Behind a robot's two controllers we want a cover that students can open between matches without tools. Take the robot's centreline and the floor as datum, in mm.

It closes against the rear edge of a 4 mm deck whose top is at 236 and which reaches 168 to each side. The deck has 3.5 mm holes for cable ties at 162 each side, 9 in from that edge. A hook-and-loop strap, 22 wide and 2 thick, comes down 16 left of centre and should pass through the cover at height 82. Low down, the cover fits between two drive plates with inner faces 156 from the centre and tops at 106. They stick out 15 behind it, so they take the knocks. Loose leads press on it lightly. One a year.

Nothing but leads touches this cover, so a flat 3 mm acetal sheet is plenty, and it flexes rather than cracks. Laser cutting does the outline and every hole in one go.

I hinge it on two cable ties through 3.5 mm holes, 162 mm each side and 10 mm below the top edge. They loop through the deck's holes, so the door swings up with no hinge to buy or align. A 26 x 3 mm slot at height 82 takes the strap that keeps it shut.

The upper part is as wide as the deck, 336 mm. Above the drive plates the left side starts at 108, 2 mm over them, and the right side at 138. Below that the sheet narrows to pass between the plates and runs down to 71. Eighteen 3 mm holes are scattered near its edges.

The model, in build123d:

```python
"""Rear door."""

from functools import cache
from build123d import *

SIDES = (1, -1)  # left, right
SHEET_T = 3
DECK_TOP = 236
DECK_Y = 168
DOOR_LOW = 71
DOOR_OUTLINE = [(-153, DOOR_LOW), (146, DOOR_LOW), (146, 83), (125, 83), (125, 101), (136, 108), (DECK_Y, 108), (DECK_Y, DECK_TOP),
                (-DECK_Y, DECK_TOP), (-DECK_Y, 138), (-121, 138), (-121, 86), (-153, 86)]
DOOR_HOLES = [(-147, 228), (-155, 228), (-147, 217), (141, 228), (133, 228), (106, 228), (90, 228), (82, 228), (82, 220),
              (108, 83), (98, 83), (90, 83), (90, 92), (-135, 78), (-143, 78), (-94, 106), (123, 228), (123, 220)]
TIE_HOLE = 3.5
TOP_TIE_Y = 162
TOP_TIE_Z = 226
STRAP_Y = 16
STRAP_LOW = 82
STRAP_SLOT = (26, 3)


def outline(points, radius=0):
    """A polygon with rounded corners."""
    turning = sum(a[0] * b[1] - b[0] * a[1] for a, b in zip(points, points[1:] + points[:1]))
    with BuildSketch() as shape:
        Polygon(*(points if turning > 0 else points[::-1]), align=None)
        if radius:
            fillet(shape.vertices(), radius)
    return shape.sketch


def pierce(centres, diameter):
    """Round holes in the sketch that is being drawn."""
    with Locations(*centres):
        Circle(diameter / 2, mode=Mode.SUBTRACT)


@cache
def make_rear_door():
    """Drawn lying flat: x runs to the left from the robot's centreline, y up from the floor, z forward from the outer face."""
    with BuildPart() as door:
        with BuildSketch():
            add(outline(DOOR_OUTLINE, 2))
            pierce(DOOR_HOLES, 3)
            pierce([(s * TOP_TIE_Y, TOP_TIE_Z) for s in SIDES], TIE_HOLE)
            with Locations((STRAP_Y, STRAP_LOW)):
                SlotOverall(*STRAP_SLOT, mode=Mode.SUBTRACT)
        extrude(amount=SHEET_T)
    return door.part


result = make_rear_door()
```
